A gearbox shaft drives a belt pulley through this part, from either end; 600 a year. Datum: its middle, distances along the axis.

Inside, a keyless locking set needs a 40 H7 bore over the middle 30 mm and presses outward with up to 120 MPa. Outside, an aluminium toothed ring 33.8 wide, bore 54.91, is shrunk on around the middle; it closes the bore beneath by 0.006 to 0.015. At each side follow a flange ring, bore 50.1, which must be shut in between 17 and 21.5 without being pinched by the toothed ring, then a ball bearing, bore 50, from 21.5 to 31.5. The bearings must not be stretched by the locking set.

It turns at up to 820 rpm, with 45 N m and 3,900 N of belt load shared by the bearings. Nothing may stand out past the bearings, because gearbox spigots come close.

The locking set decides the material. With 40 inside and 55 outside, 120 MPa causes a hoop stress of 120 × (55² + 40²)/(55² − 40²) = 390 MPa. That is beyond 6061 aluminium, and comfortable for quenched and tempered 42CrMo4.

The middle is 55 across and 34 long, slightly longer than the toothed ring, so the flange rings bear on steel shoulders and not on the ring. The 50 k6 journals run out to 63 overall, flush with the bearings.

Only the middle 30 mm of the bore is a fit. Beyond it the bore opens to 40.5, so the set cannot grip under the bearings and swell their inner rings.

The shrunk ring closes the bore, so I grind the land to 40.016 to 40.030. After shrinking it measures 40.001 to 40.024, within H7.

The shaft is turned from hollow bar. The land is then ground first. An expanding mandrel in it leaves the whole outside free, so journals and ring seat are ground in one holding and run true to the land and to each other.

CAD program (FreeCAD, mm):

```python
"""Hollow shaft."""

import FreeCAD as App
import Part
from FreeCAD import Vector

LEAD_IN = 0.5
FLANGE_HUB_L = 4.5
SHAFT_BORE, SHAFT_LAND_L = 40, 30
SHAFT_LAND_D = SHAFT_BORE + 0.02  # as ground; the shrunk-on pulley closes it to H7
SHAFT_MOUTH_D = 40.5  # relieved under both bearings, so that nothing is clamped there
SHAFT_SEAT_D, SHAFT_SEAT_L = 55, 34
BEARING_BORE = 50
BEARING_W = 10
BEARING_SPAN = SHAFT_SEAT_L + 2 * FLANGE_HUB_L
JOURNAL_D = BEARING_BORE + 0.012  # within k6
SHAFT_L = BEARING_SPAN + 2 * BEARING_W


def both_sides(half):
    """A symmetric outline from the corners of its right half, listed upward."""
    return [*half, *((-x, y) for x, y in reversed(half))]


outline = both_sides([
    (SHAFT_LAND_L / 2, SHAFT_LAND_D / 2),
    (SHAFT_SEAT_L / 2, SHAFT_MOUTH_D / 2),
    (SHAFT_L / 2 - LEAD_IN, SHAFT_MOUTH_D / 2),
    (SHAFT_L / 2, SHAFT_MOUTH_D / 2 + LEAD_IN),
    (SHAFT_L / 2, JOURNAL_D / 2 - LEAD_IN),
    (SHAFT_L / 2 - LEAD_IN, JOURNAL_D / 2),
    (SHAFT_SEAT_L / 2, JOURNAL_D / 2),
    (SHAFT_SEAT_L / 2, SHAFT_SEAT_D / 2 - LEAD_IN),
    (SHAFT_SEAT_L / 2 - LEAD_IN, SHAFT_SEAT_D / 2),
])
points = [Vector(y, 0, x) for x, y in outline]
profile = Part.Face(Part.makePolygon(points + points[:1]))
shaft = profile.revolve(Vector(0, 0, 0), Vector(0, 0, 1), 360)

result = shaft
Part.show(result)
```
